- Carries a liquid channel on top, and beneath it a turning magnet drive and its board. Spilt liquid must stay out.
- Datum: centre of the top face, Z up.
- Channel: flat underside, 16 N full. M3 screws at (±54.5, ±87); a 4.6 mm hole at (−54.5, −35) and a slot at (54.5, 45), in 3 mm flanges. Its well, 93 mm wide and 18 mm deep, runs from Y −53 out over the front.
- Magnets: sweep radius 42 mm, tops at Z −4, and close to the channel.
- Motor plate: top at Z −19.2, M3 at (±54.5, ±14).
- Board: back at Z −19.2, M3 at (53.5, 30), (53.5, 70), (13.5, 70) and (−1.5, 53). Its socket, 17.4 × 6.1 mm, ends in the right wall at Y 50, Z −23.9.
- Bottom plate: 118.8 × 184.8 mm, top at Z −42.5, M3 at (±54.5, ±87).
- 20 a year.

Posts at two levels, a recess and a hood in one piece suit nylon powder printing, which needs no supports. Its underside is open, so that the powder brushes out, whichever way up it is printed.

Deck and walls are 2 mm. The thin deck keeps the magnets near the channel, with 2 mm of air over them. A rib behind their sweep stiffens it.

The recess gives the well 1 mm all round and is open to the front, so spills run out. The inserts in the deck sit in blind holes for the same reason. Over the socket's window a gabled hood, 40 mm wide and 7 mm deep, sheds drips to both sides.

Posts of 8 mm take heat-set M3 inserts, since threads cut in nylon wear. The eight that carry the two plates are webbed to the wall. The corner posts serve both the channel's screws above and the bottom plate's below.

Two pegs, 4 mm across and 2.5 mm high, stay below the top of the channel's flanges. Their uneven places let it go on one way only.

The model, in CadQuery:

```python
"""Stage housing. The origin is at the centre of its open underside, 44.78 mm below the brief's datum; Z is up."""

import cadquery as cq

LEAD_IN = 0.4
BANKS_W = 93
CHIP_L, FLOOR_T = 220, 3
END_WALL_T = 4
WELL_L, WELL_DEPTH = 50, 18  # the channel's well: its length inside, and its depth below the channel's underside
FLANGE_X = 54.5
CHIP_SCREW_Y = 87
PEG_D = 4
PEG_H = 2.5
FRONT_PEG_Y, REAR_PEG_Y = -35, 45  # unlike, so that the channel goes on one way only
INSERT_D = 4
INSERT_HOLE_DEPTH = 7
RUBBER_FOOT_H = 3
MOTOR_L = 20
SHAFT_L = 12.5
MAGNET_T = 5
POCKET_DEPTH = 1
HOLDER_T = 7
HOLDER_BORE_DEPTH = 6
STAGE_W, STAGE_L = 124, 190
WALL, DECK_T = 2, 2
HOUSING_CORNER_R = 3
BOSS_D = 8
RIB_T, RIB_H, RIB_Y = 2, 5, 49
WELL_PLAY = 1  # round the channel's well, in its recess in the deck
PLATE_T = 2.28
MOTOR_POST_Y = 14
HOOD_W, HOOD_OUT, HOOD_T, HOOD_FALL, HOOD_GAP = 40, 7, 2, 5, 5  # a gable over the socket sheds drips to both sides
MOTOR_GAP, MAGNET_GAP = 1, 2  # under the stepper, and over the magnets
BOARD_T = 1.6
BOARD_X, BOARD_Y = 26, 50  # it lies across the stage, with its socket in the right wall
BOARD_HOLES = [(-20, 27.5), (20, 27.5), (20, -12.5), (3, -27.5)]  # their posts stand outside the magnets' sweep
XH_LYING_H = 6.1
WINDOW_W, WINDOW_H, WINDOW_R = 19, 8, 1
HOUSING_Z = RUBBER_FOOT_H
BOTTOM_PLATE_TOP_Z = HOUSING_Z + PLATE_T
MOTOR_FACE_Z = BOTTOM_PLATE_TOP_Z + MOTOR_GAP + MOTOR_L
POSTS_Z = MOTOR_FACE_Z + PLATE_T
HOLDER_Z = MOTOR_FACE_Z + SHAFT_L - HOLDER_BORE_DEPTH
MAGNET_Z = HOLDER_Z + HOLDER_T - POCKET_DEPTH
DECK_Z = MAGNET_Z + MAGNET_T + MAGNET_GAP
CHIP_Z = DECK_Z + DECK_T
BOARD_FACE_Z = POSTS_Z - BOARD_T


def corners(x, y):
    """The four places at plus and minus x and y."""
    return [(i * x, j * y) for i in (-1, 1) for j in (-1, 1)]


CHIP_SCREWS = PLATE_POSTS = corners(FLANGE_X, CHIP_SCREW_Y)
PEGS = [(-FLANGE_X, FRONT_PEG_Y), (FLANGE_X, REAR_PEG_Y)]
END_Y = CHIP_L / 2 - END_WALL_T
MOTOR_POSTS = corners(FLANGE_X, MOTOR_POST_Y)
BOARD_POSTS = [(BOARD_X + y, BOARD_Y + x) for x, y in BOARD_HOLES]

under_deck = cq.Workplane("XY", origin=(0, 0, DECK_Z - HOUSING_Z))
on_deck = cq.Workplane("XY", origin=(0, 0, CHIP_Z - HOUSING_Z))

housing = (
    cq.Workplane("XY")
    .rect(STAGE_W, STAGE_L)
    .extrude(CHIP_Z - HOUSING_Z)
    .edges("|Z")
    .fillet(HOUSING_CORNER_R)
)
inside = (
    under_deck.rect(STAGE_W - 2 * WALL, STAGE_L - 2 * WALL)
    .extrude(HOUSING_Z - DECK_Z)
    .edges("|Z")
    .fillet(HOUSING_CORNER_R - WALL)
)
housing = housing.cut(inside)

# Recess for the channel's well, open to the front so that it drains
recess_w, recess_h = BANKS_W + 2 * WELL_PLAY, WELL_DEPTH + WELL_PLAY
recess_l = STAGE_L / 2 - END_Y + WELL_L + FLOOR_T + WELL_PLAY
housing = housing.union(
    on_deck.center(0, (recess_l + WALL - STAGE_L) / 2)
    .rect(recess_w + 2 * WALL, recess_l + WALL)
    .extrude(-(recess_h + DECK_T))
).cut(
    on_deck.center(0, (recess_l - STAGE_L) / 2)
    .rect(recess_w, recess_l)
    .extrude(-recess_h)
)

# Rib across the deck, behind the magnets' sweep
housing = housing.union(under_deck.center(0, RIB_Y).rect(STAGE_W - WALL, RIB_T).extrude(-RIB_H))

# Posts; those for the two plates are webbed to the wall
for places, end_z in ((PLATE_POSTS, BOTTOM_PLATE_TOP_Z), (MOTOR_POSTS, POSTS_Z)):
    for x, y in places:
        side = 1 if x > 0 else -1
        web_end = side * (STAGE_W - WALL) / 2
        housing = housing.union(
            under_deck.moveTo(x, y - BOSS_D / 2)
            .lineTo(web_end, y - BOSS_D / 2)
            .lineTo(web_end, y + BOSS_D / 2)
            .lineTo(x, y + BOSS_D / 2)
            .threePointArc((x - side * BOSS_D / 2, y), (x, y - BOSS_D / 2))
            .close()
            .extrude(end_z - DECK_Z)
        )
housing = housing.union(under_deck.pushPoints(BOARD_POSTS).circle(BOSS_D / 2).extrude(POSTS_Z - DECK_Z))

# Holes for the heat-set inserts; those in the deck are blind, so that no spilt liquid gets in
for places, end_z in ((PLATE_POSTS, BOTTOM_PLATE_TOP_Z), (MOTOR_POSTS + BOARD_POSTS, POSTS_Z)):
    housing = housing.cut(
        cq.Workplane("XY", origin=(0, 0, end_z - HOUSING_Z))
        .pushPoints(places)
        .circle(INSERT_D / 2)
        .extrude(INSERT_HOLE_DEPTH)
    )
housing = housing.cut(on_deck.pushPoints(CHIP_SCREWS).circle(INSERT_D / 2).extrude(-INSERT_HOLE_DEPTH))

# Window for the board's socket, and its hood
window = cq.Workplane("YZ", origin=(STAGE_W / 2, BOARD_Y, BOARD_FACE_Z - XH_LYING_H / 2 - HOUSING_Z))
housing = housing.cut(window.rect(WINDOW_W, WINDOW_H).extrude(-WALL).edges("|X").fillet(WINDOW_R))
eaves = WINDOW_H / 2 + HOOD_GAP
housing = housing.union(
    window.polyline(
        [
            (0, eaves + HOOD_FALL),
            (HOOD_W / 2, eaves),
            (HOOD_W / 2, eaves + HOOD_T),
            (0, eaves + HOOD_FALL + HOOD_T),
            (-HOOD_W / 2, eaves + HOOD_T),
            (-HOOD_W / 2, eaves),
        ]
    )
    .close()
    .extrude(HOOD_OUT)
)

# Pegs that locate the channel
pegs = on_deck.pushPoints(PEGS).circle(PEG_D / 2).extrude(PEG_H)
housing = housing.union(pegs).faces(">Z").edges().chamfer(LEAD_IN)

result = housing
```
